This is the left wall of a drawer that holds 7 kg and is pulled by its front with up to 200 N, half of it through each side; 12,000 are needed a year. From the front's rear face and lower edge, the front offers a slot 6 mm deep, open below, straight up to 124 mm, 10.5 mm wide at the mouth and undercut 14 degrees towards the drawer's inside; a 12 mm back has its front face at 330 mm, and a 6 mm bottom has its underside at 24 mm, both entering this wall by up to 6 mm. A slide runner on the outer face is screwed at 56, 176 and 296 mm, 83 mm up, with 3.5 mm screws reaching 8 mm in; the drawer needs 102 mm of inside height, and the free space runs from 6 to 160 mm up and 378 mm back.

Slides need a wall that stays flat in damp air, so this is 12 mm plywood, 118 mm high, running 354 mm behind the front.

The front end carries a half dovetail 5.6 mm long, 10.3 thick at its root, with one 14 degree flank. It is cut with the panel on a ramp. The slot's mouth is 0.2 mm wider than the root, so without glue a 100 N pull bears on about 100 × 1.2 mm of flank, or 0.8 MPa, and the joint holds by shape as well as glue. The tail ends 8 mm below the top edge, where the slot's round end begins; the hollow in its end is left by a cutter of 7 mm radius.

A housing 12.2 wide and 6 deep takes the back, with 12 mm of wall left behind it. The bottom's groove is 6.4 high, with 10 mm of wood under it. The runner's pilots are 9 mm deep and leave 3 mm.

CAD program (FreeCAD, mm):

```python
"""Left drawer side. The origin lies under the tail's shoulder, level with the front's lower edge."""

from math import radians, tan
import FreeCAD as App
import Part
from FreeCAD import Vector

HEIGHT = 660
DEPTH = 400
FRAME_W = 70
FOOT_H = 92
FRAME_H = HEIGHT - FOOT_H
REVEAL = 2
GAP = 10
BAND_H = 72
FRONT_H = (FRAME_H - BAND_H) / 2 - FRAME_W - REVEAL - GAP
PILOT_D, PILOT_DEPTH = 2.5, 9
BOX_D = 330
PLY = 12
HORN = 12
TAIL_DEEP, TAIL_ANGLE, TAIL_STOP, TAIL_END_R, GLUE_PLAY, FIT = 6, 14, 8, 7, 0.2, 0.4
FLARE = tan(radians(TAIL_ANGLE))
TAIL_L, TAIL_ROOT = TAIL_DEEP - FIT, PLY - TAIL_DEEP * FLARE - GLUE_PLAY
BOX_BACK_Y = BOX_D + PLY / 2
BOX_END = BOX_D + PLY
LOW, UNDER, BOTTOM_T, TOP = 14, 24, 6, 132
SLIDE_L = 350
SLIDE_Y = SLIDE_L / 2 + 1
SLIDE_SCREWS = (-120, 0, 120)
SPACER_Y = [SLIDE_Y + y for y in SLIDE_SCREWS]

hand = -1

inner, outer, height = -hand * PLY / 2, hand * PLY / 2, TOP - LOW
root, tip = outer - hand * TAIL_ROOT, outer - hand * (TAIL_ROOT + TAIL_L * FLARE)

tail_profile = Part.makePolygon([
    Vector(outer, 0, LOW),
    Vector(outer, -TAIL_L, LOW),
    Vector(tip, -TAIL_L, LOW),
    Vector(root, 0, LOW),
    Vector(outer, 0, LOW),
])
tail = Part.Face(tail_profile).extrude(Vector(0, 0, height - TAIL_STOP))
tail_end = Part.makeCylinder(
    TAIL_END_R, 2 * PLY, Vector(-PLY, -TAIL_END_R, TOP - TAIL_STOP), Vector(1, 0, 0)
)
board = Part.makeBox(PLY, BOX_END + HORN, height, Vector(-PLY / 2, 0, LOW))
back_groove = Part.makeBox(
    2 * TAIL_DEEP,
    PLY + GLUE_PLAY,
    height,
    Vector(inner - TAIL_DEEP, BOX_BACK_Y - (PLY + GLUE_PLAY) / 2, LOW),
)
bottom_groove = Part.makeBox(
    2 * TAIL_DEEP, DEPTH, BOTTOM_T + FIT, Vector(inner - TAIL_DEEP, -TAIL_DEEP, UNDER)
)
pilots = [
    Part.makeCylinder(
        PILOT_D / 2, PILOT_DEPTH, Vector(outer, y, FRONT_H / 2), Vector(-hand, 0, 0)
    )
    for y in SPACER_Y
]

result = tail.cut(tail_end).fuse(board)
for tool in [back_groove, bottom_groove] + pilots:
    result = result.cut(tool)
result = result.removeSplitter()
Part.show(result)
```
